- Holds two gearmotors on a circuit board with their shafts in line, and carries the battery above them.
- Datum: board's top, midway between the motors; y along the shafts, x rearward.
- Motors: 12 wide, 10 high, axis at z 5. Faces at y ±27.3; gearbox 9 long with open gears, then a round-sided can to y ±3.3. Leads leave the inner ends rearward.
- Board takes M2 screws from below at (±9.9, ±19). It has a 2.2 mm hole at (-9.5, -14.2) and a 2.2 x 2.8 slot, long in y, at (-9.5, 14.2).
- Foam pads, 10 x 8 x 1 mm, squeezed by 0.35, go over and behind each can.
- Battery: 20 x 32 x 5 mm, centred on x -6, with leads at its +y end.
- Room: y ±29.4 within x ±6.4, otherwise ±25.4; height 20.
- Each face plate can push up with 7 N.
- Indoor use; 100 needed yearly.

Shaft alignment decides the layout: a single saddle covers both motors, and one front wall at x -6 locates both cans. Foam in pockets over and behind each can, their floors 0.65 mm away from it, presses it home.

Nylon powder printing makes the pockets, pegs and tray in one piece. Ears take melted-in M2 inserts, and two 2 mm pegs place the bracket on the board.

Over the gearbox the roof stands 0.5 mm clear of the plates and the open gears between them. Only a nose touches the face plate. Its thinnest section is 10 x 1.5 mm and sees 7 N x 2 mm / 3.75 mm³ = 4 MPa. A lip in front of the plate and a shoulder behind the gearbox limit end play to 0.2 mm each way.

An opening 9 mm wide at the motors' inner ends lets the leads out to the rear. The tray on top has walls 4 mm high with 0.4 mm of play, notched for two fingers and the battery's leads.

CAD program (CadQuery, mm):

```python
"""Motor bracket. A saddle over both motors, with the cell's tray on top. Foam presses each can onto the board and against the front wall, which lines the axles up.
The round part of the room stops a gearbox's rear plate, and a lip its face plate."""

import math
import cadquery as cq

LEAD_IN = 0.4
FACE_Y = 27.3
MOTOR_W, MOTOR_H = 12, 10
GEARBOX_L = 9
INSERT_D = 3
INSERT_HOLE_L = 5.5
BRACKET_Y, LEAD_WAY_Y = 25, 4.5
BRACKET_WALL, BRACKET_ROOF, BRACKET_PLAY, GEAR_ROOM = 1.3, 2, 0.2, 0.5
BRACKET_W, BRACKET_H = MOTOR_W + 2 * (GEAR_ROOM + BRACKET_WALL), MOTOR_H + BRACKET_ROOF
EAR_X, EAR_Y, EAR_R = 9.9, 19, 3.2
LIP_T, LIP_H, LIP_W = 1.3, 2.2, 10
DOWEL_X, DOWEL_Y, DOWEL_D, DOWEL_L = -9.5, 14.2, 2, 1.4
DOWEL_LUG_W = 3.6
DOWEL_LUG_H = 2
TRAY_WALL, TRAY_H, TRAY_PLAY, TRAY_NOTCH = 1, 4, 0.4, 14
PAD_L = 10
PAD_W = 8
PAD_T = 1
PAD_SQUEEZE = 0.35
MOTOR_PAD_Y = 11
CELL_W = 20
CELL_L = 32
CELL_END = 3
CELL_X = -6
BASE = (True, True, False)

front, room_w = -MOTOR_W / 2, MOTOR_W + 2 * BRACKET_PLAY
shoulder_y, lip_y = FACE_Y - GEARBOX_L - BRACKET_PLAY, FACE_Y + BRACKET_PLAY
tray_w, tray_l, pad_seat = CELL_W + 2 * TRAY_PLAY, CELL_L + 2 * TRAY_PLAY, PAD_T - PAD_SQUEEZE

bracket = cq.Workplane("XY", origin=(0, BRACKET_Y / 2, 0)).box(BRACKET_W, BRACKET_Y, BRACKET_H, centered=BASE)

# Ears, and the lug with its peg
ears = cq.Workplane("XY", origin=(0, EAR_Y, 0)).slot2D(2 * EAR_X + 2 * EAR_R, 2 * EAR_R).extrude(INSERT_HOLE_L)
lug = (
    cq.Workplane("XY", origin=(DOWEL_X, (DOWEL_Y + EAR_Y) / 2, 0))
    .slot2D(EAR_Y - DOWEL_Y + DOWEL_LUG_W, DOWEL_LUG_W, 90)
    .extrude(DOWEL_LUG_H)
)
peg = (
    cq.Workplane("XY", origin=(DOWEL_X, DOWEL_Y, 0))
    .circle(DOWEL_D / 2)
    .extrude(-DOWEL_L)
    .faces("<Z")
    .edges()
    .chamfer(LEAD_IN)
)
inserts = cq.Workplane("XY").pushPoints([(-EAR_X, EAR_Y), (EAR_X, EAR_Y)]).circle(INSERT_D / 2).extrude(BRACKET_H)
bracket = bracket.union(ears).union(lug).union(peg).cut(inserts)

# Room for the can, with its lead-in
room_top = MOTOR_H + BRACKET_PLAY
flat_x = math.sqrt((room_w / 2) ** 2 - (room_top - MOTOR_H / 2) ** 2)
bracket = bracket.cut(
    cq.Workplane("XZ", origin=(front + room_w / 2, 0, 0))
    .moveTo(0, 0)
    .lineTo(room_w / 2 + LEAD_IN, 0)
    .lineTo(room_w / 2, LEAD_IN)
    .lineTo(room_w / 2, MOTOR_H / 2)
    .tangentArcPoint((flat_x, room_top), relative=False)
    .lineTo(0, room_top)
    .mirrorY()
    .extrude(-shoulder_y)
)

# Seats of the foam pads, over the can and behind it
pads = cq.Workplane("XY", origin=(0, MOTOR_PAD_Y, 0))
bracket = bracket.cut(
    pads.box(PAD_W + 2 * BRACKET_PLAY, PAD_L + 2 * BRACKET_PLAY, MOTOR_H + pad_seat, centered=BASE, combine=False)
).cut(
    pads.box(
        MOTOR_W / 2 + pad_seat,
        PAD_L + 2 * BRACKET_PLAY,
        (MOTOR_H + PAD_W) / 2 + BRACKET_PLAY,
        centered=(False, True, False),
        combine=False,
    )
)

# Room for the gearbox, clear of its open gears
bracket = bracket.cut(
    cq.Workplane("XY", origin=(0, shoulder_y, 0)).box(
        MOTOR_W + 2 * GEAR_ROOM, GEARBOX_L, MOTOR_H + GEAR_ROOM, centered=(True, False, False)
    )
)

# The nose bears on the face plate, and so takes the wheel's load; its lip has a lead-in
nose = (
    cq.Workplane("YZ")
    .polyline([
        (BRACKET_Y, MOTOR_H + GEAR_ROOM),
        (BRACKET_Y + GEAR_ROOM, MOTOR_H),
        (lip_y, MOTOR_H),
        (lip_y, MOTOR_H - LIP_H + LEAD_IN),
        (lip_y + LEAD_IN, MOTOR_H - LIP_H),
        (lip_y + LIP_T, MOTOR_H - LIP_H),
        (lip_y + LIP_T, BRACKET_H),
        (BRACKET_Y, BRACKET_H),
    ])
    .close()
    .extrude(LIP_W / 2, both=True)
)
bracket = bracket.union(nose).mirror("XZ", union=True)

# Way for the motors' leads, open to the rear
bracket = bracket.cut(
    cq.Workplane("XY", origin=(front, 0, 0)).box(
        BRACKET_W, 2 * LEAD_WAY_Y, BRACKET_H - TRAY_WALL, centered=(False, True, False)
    )
)

# The cell's tray, with notches for two fingers and for the leads
tray_floor = cq.Workplane("XY", origin=(CELL_X, 0, BRACKET_H))
bracket = bracket.union(
    cq.Workplane("XY", origin=(CELL_X, 0, BRACKET_H - TRAY_WALL)).box(
        tray_w + 2 * TRAY_WALL, tray_l + 2 * TRAY_WALL, TRAY_WALL + TRAY_H, centered=BASE
    )
).cut(tray_floor.box(tray_w, tray_l, TRAY_H, centered=BASE, combine=False))
rim = bracket.faces(">Z").val().innerWires()[0]
bracket = bracket.newObject(rim.Edges()).chamfer(LEAD_IN)
bracket = bracket.cut(tray_floor.box(2 * tray_w, TRAY_NOTCH, TRAY_H, centered=BASE, combine=False))
lead_notch = CELL_END + 2 * TRAY_PLAY
bracket = bracket.cut(
    cq.Workplane("XY", origin=(CELL_X, tray_l / 2 - lead_notch, BRACKET_H)).box(
        tray_w, lead_notch, TRAY_H, centered=False
    )
)

result = bracket
```
